The handle of a server drive tray must pull the tray home and prise it out against 25 N, with 10 N at the hand. Datum: its vertical pin, 2.4 thick; x right, y rearward, z up.

- Tray: flanges with inner faces z ±6.8, front edges y -0.9; beside the pin, x -4.8 to -2.2, the edge is at y -3.3 and must stop the handle at 45 degrees.
- Bay, tray home: left wall's face x -5.3, flat front edge y -3.2 out to x -10.3; window 8 high from y 0.8 to 8.8.
- Catch: holds at x 46.8 to 47.9, y 1.0, z ±2.4, and yields to the right.
- Surround: begins at x 51 in front, slanting to x 46.8 at y -0.9.
- Carries a snap-in face with air ducts, x 7.3 to 43.2, z ±4.7, and a spring coiled round the pin, 3.7 across, 5.1 long.

Front limit y -10.2. Grip tug 25 N. Volume 500,000.

Leverage sets the layout: 48 mm from pin to free end, against effective arms of 8.3 mm for the heel and at most 12 mm, at its first touch, for the claw. Against 25 N the hand then needs at most 25 x 12 / 48 = 6.3 N to plug in and 25 x 8.3 / 48 = 4.3 N to unplug, within the 10 N allowed. Over 45 degrees the heel's round nose swings 5.8 mm rearward and pushes the tray 4.1 mm out, while the claw draws back inside the bay wall's face.

Two cheeks, 1.4 by 7.1 mm, leave the middle open for air. A 25 N tug against a jam gives about 50 MPa beside the hub, too near the yield of common plastics, so the lever is die-cast zinc, plated. Heel and claw have draft, and the pivot is drilled in line.

The shoulder is cut to lie flat on the flanges' edges at 45 degrees. The tooth overlaps the catch by 1.1 mm, with a 45-degree lead-in. A nest in the hub centres the spring.

CAD program (FreeCAD, mm):

```python
"""Lever. x 0 is the tray's middle, y 0 the lever's front face; the brief's datum, the pin, stands at PIVOT."""

import FreeCAD as App
import Part
from FreeCAD import Vector
from math import cos, radians, sin, tan

BAY = 35.2                                  # half the gap between the tray's side walls
T = 0.8
HALF, SIDE = 7.6, BAY + T                   # half the height, half the width
PLATE_Y = 16.4
LEDGE = 39
PIVOT = (-31.2, 8.5)
PIVOT_HOLE = 2.5
STOP = 3.3
OPEN = 45
LEVER_X, LEVER_D, CHEEK = (-36.5, 19.4), 7.1, 6.2   # CHEEK: half the gap between the cheeks
SLANT = 0.55                                        # of the seam between lever and bezel
SEAT, CAST_DRAFT = 2.2, 2                           # the insert lies on the seat
HUB_X, END_X = (-31.5, -25.2), (13.3, 15.1)         # hub and end post at the seat
MARKS, MARK_D, MARK_DEPTH = ((-24.8, 3.6), (13.6, 3.6)), 3.4, 0.2
TAIL_Y = 2.6
CLAW, CLAW_R = (-38, 10.6), 1.3
HEEL, HEEL_R = (-37, 2.6), 1                        # round nose that bears square on the bay's front
CLAW_Z, HEEL_Z = 3, 4.8
BOSS_D, BOSS_Z, NEST_R, NEST_Z = 4.4, 6.65, 2, 2.9                  # pivot bosses, and the nest that centres the spring
TOOTH_X, TOOTH_Y, TOOTH_Z = 16.7, (9.6, 11.6), 2.5
PLAY = 0.15
DUCTS = ((-23.9, -10.8), (-9.2, 0.6), (2.2, 12))
BARB_X, BARB_W, BARB_H = sum(DUCTS[1]) / 2, 5, 0.4


def seam(y):
    """Where the lever's slanted end lies at depth y."""
    return LEVER_X[1] - SLANT * y


def shoulder(y):
    """Where the lever's shoulder lies at depth y; wide open, it is flat against the flange's edge."""
    return PIVOT[0] + (STOP + (y - PIVOT[1]) * cos(radians(OPEN))) / sin(radians(OPEN))


HUB = [(HUB_X[0], SEAT), (HUB_X[1] + 1, SEAT), (HUB_X[1] + 1, LEVER_D), (-28.2, LEVER_D, 0.5), (-29.2, 11, 2),
       (-35.2, CLAW[1] + CLAW_R, 0.5), (-35.6, CLAW[1]), (-35.4, 7.2, 1)]
HEEL_ARM = [(HEEL[0], SEAT), (HUB_X[0] + 0.5, SEAT), (-34, 6), (-34.5, HEEL[1] + HEEL_R, 1.2), (HEEL[0], HEEL[1] + HEEL_R)]


def outline(corners, z):
    """A closed wire at height z; a corner's third number is its radius."""
    count = len(corners)
    points = [Vector(c[0], c[1], z) for c in corners]
    bends = []
    for i, corner in enumerate(corners):
        p = points[i]
        if len(corner) == 2:
            bends.append([p])
            continue
        r = corner[2]
        back = (points[i - 1] - p).normalize()
        ahead = (points[(i + 1) % count] - p).normalize()
        half = back.getAngle(ahead) / 2
        middle = (back + ahead).normalize()
        reach = r / tan(half)
        bends.append([p + back * reach, p + middle * (r / sin(half) - r), p + ahead * reach])
    edges = []
    for i, bend in enumerate(bends):
        if len(bend) == 3:
            edges.append(Part.Arc(*bend).toShape())
        edges.append(Part.LineSegment(bend[-1], bends[(i + 1) % count][0]).toShape())
    return Part.Wire(edges)


def slab(corners, thickness, start):
    """An outline with rounded corners, extruded upward from start."""
    return Part.Face(outline(corners, start)).extrude(Vector(0, 0, thickness))


def prism(x, height, y, draft):
    """A moulded block, x[0] to x[1] wide at y[0], that narrows by the draft toward y[1]; a negative draft widens."""
    inset = (y[1] - y[0]) * tan(radians(draft))
    half = height / 2
    return Part.makeWedge(x[0], y[0], -half, -half + inset, x[0] + inset,
                          x[1], y[1], half, half - inset, x[1] - inset)


def core_out():
    """Drafted hollow in the hub, with rounded corners and floor"""
    depth, half, r = 2.4, 4.7, 0.8
    left, right = -30.6, HUB_X[1] - 1.5
    wires = []
    for z in (0, depth):
        i = z * tan(radians(5))
        corners = [(left + i, i - half, r - i), (right - i, i - half, r - i),
                   (right - i, half - i, r - i), (left + i, half - i, r - i)]
        wires.append(outline(corners, SEAT + z))
    core = Part.makeLoft(wires, True, True)
    floor = max(core.Faces, key=lambda f: f.CenterOfMass.z)
    core = core.makeFillet(0.4, floor.Edges)
    core.rotate(Vector(0, 0, 0), Vector(1, 0, 0), -90)      # depth from z to y
    return core


def lever_rooms():
    """Hollows between the cheeks: from the front beside the tooth and in the hub, from the rear the window and the barbs' grooves"""
    rear = (SEAT, 4 * LEVER_D)
    return [prism((END_X[1], LEVER_X[1] + 5), 2 * CHEEK, (SEAT, TOOTH_Y[0]), CAST_DRAFT),
            core_out(),
            prism((HUB_X[1], END_X[0]), 2 * CHEEK, rear, -CAST_DRAFT),
            prism((BARB_X - BARB_W / 2 - 0.3, BARB_X + BARB_W / 2 + 0.3), 2 * (CHEEK + BARB_H), (SEAT - PLAY, rear[1]), -CAST_DRAFT)]


def nest():
    """Room for the lever spring and the sweep of its fixed leg"""
    floor = PIVOT[1] - NEST_R
    plan = [(PIVOT[0] - NEST_R + 0.5, floor, 1.5), (HUB_X[1] + 2, floor), (HUB_X[1] + 2, PLATE_Y), (-SIDE - 0.3, PLATE_Y)]
    room = slab(plan, 2 * HALF, -HALF).common(
        prism((-LEDGE, HUB_X[1] + 3), 2 * NEST_Z, (floor, PLATE_Y), -CAST_DRAFT))
    faces = sorted(room.Faces, key=lambda f: f.CenterOfMass.z)
    return room.makeFillet(0.4, faces[0].Edges + faces[-1].Edges)


def cam_draft(half):
    """A wedge that narrows toward the tips of heel and claw."""
    root, tip = HUB_X[0] + 1, CLAW[0] - 2 * CLAW_R
    narrow = half - (root - tip) * tan(radians(CAST_DRAFT / 2))
    corners = [(root, -half), (root, half), (tip, narrow), (tip, -narrow), (root, -half)]
    face = Part.Face(Part.makePolygon([Vector(x, 0, z) for x, z in corners]))
    return face.extrude(Vector(0, PLATE_Y, 0))


drilled = True

left, right = LEVER_X
cheek = [(left, 0, 1.2), (right, 0, 0.3), (seam(LEVER_D), LEVER_D, 0.5), (shoulder(LEVER_D), LEVER_D, 1),
         (shoulder(TAIL_Y), TAIL_Y, 1), (left, TAIL_Y, 1.2)]

heel = (
    slab(HEEL_ARM, 2 * HEEL_Z, -HEEL_Z)
    .fuse(Part.makeCylinder(HEEL_R, 2 * HEEL_Z, Vector(*HEEL, -HEEL_Z)))
    .common(cam_draft(HEEL_Z))
)

tip, root = CLAW[0], CLAW[0] + 3.4
low, high = CLAW[1] - CLAW_R, CLAW[1] + CLAW_R
slot = Part.Wire([
    Part.LineSegment(Vector(tip, low, -CLAW_Z), Vector(root, low, -CLAW_Z)).toShape(),
    Part.Arc(Vector(root, low, -CLAW_Z), Vector(root + CLAW_R, CLAW[1], -CLAW_Z), Vector(root, high, -CLAW_Z)).toShape(),
    Part.LineSegment(Vector(root, high, -CLAW_Z), Vector(tip, high, -CLAW_Z)).toShape(),
    Part.Arc(Vector(tip, high, -CLAW_Z), Vector(tip - CLAW_R, CLAW[1], -CLAW_Z), Vector(tip, low, -CLAW_Z)).toShape(),
])
claw = Part.Face(slot).extrude(Vector(0, 0, 2 * CLAW_Z)).common(cam_draft(CLAW_Z))

# two cheeks, joined by the hub and the end post
lever = slab(cheek, HALF - CHEEK, CHEEK).multiFuse([
    slab(cheek, HALF - CHEEK, -HALF),
    slab(HUB, 2 * CHEEK, -CHEEK),
    slab([(END_X[0], SEAT), (seam(SEAT), SEAT), (seam(LEVER_D), LEVER_D, 0.5), (END_X[0], LEVER_D)], 2 * CHEEK, -CHEEK),
    Part.makeCylinder(BOSS_D / 2, 2 * BOSS_Z, Vector(*PIVOT, -BOSS_Z)),
]).removeSplitter()
# heel, which prises against the bay's front, and claw, which locks in the bay wall's slot
lever = lever.fuse(heel).removeSplitter().fuse(claw).removeSplitter()
# latch tooth with its lead-in
lever = (
    lever
    .fuse(prism((END_X[0] + 0.2, TOOTH_X + 0.1), 2 * TOOTH_Z, (LEVER_D, TOOTH_Y[1]), CAST_DRAFT))
    .removeSplitter()
    .cut(slab([(TOOTH_X + 1, TOOTH_Y[0] - 0.6), (TOOTH_X + 1, TOOTH_Y[1]), (END_X[1], TOOTH_Y[1])], 2 * CHEEK, -CHEEK))
)
for room in lever_rooms():
    lever = lever.cut(room)
lever = lever.cut(nest())
for s in (1, -1):
    for x, y in MARKS:
        lever = lever.cut(Part.makeCylinder(MARK_D / 2, 2 * MARK_DEPTH, Vector(x, y, s * HALF - MARK_DEPTH)))
if drilled:
    lever = lever.cut(Part.makeCylinder(PIVOT_HOLE / 2, 2 * HALF, Vector(*PIVOT, -HALF)))

result = lever.removeSplitter()
Part.show(result)
```
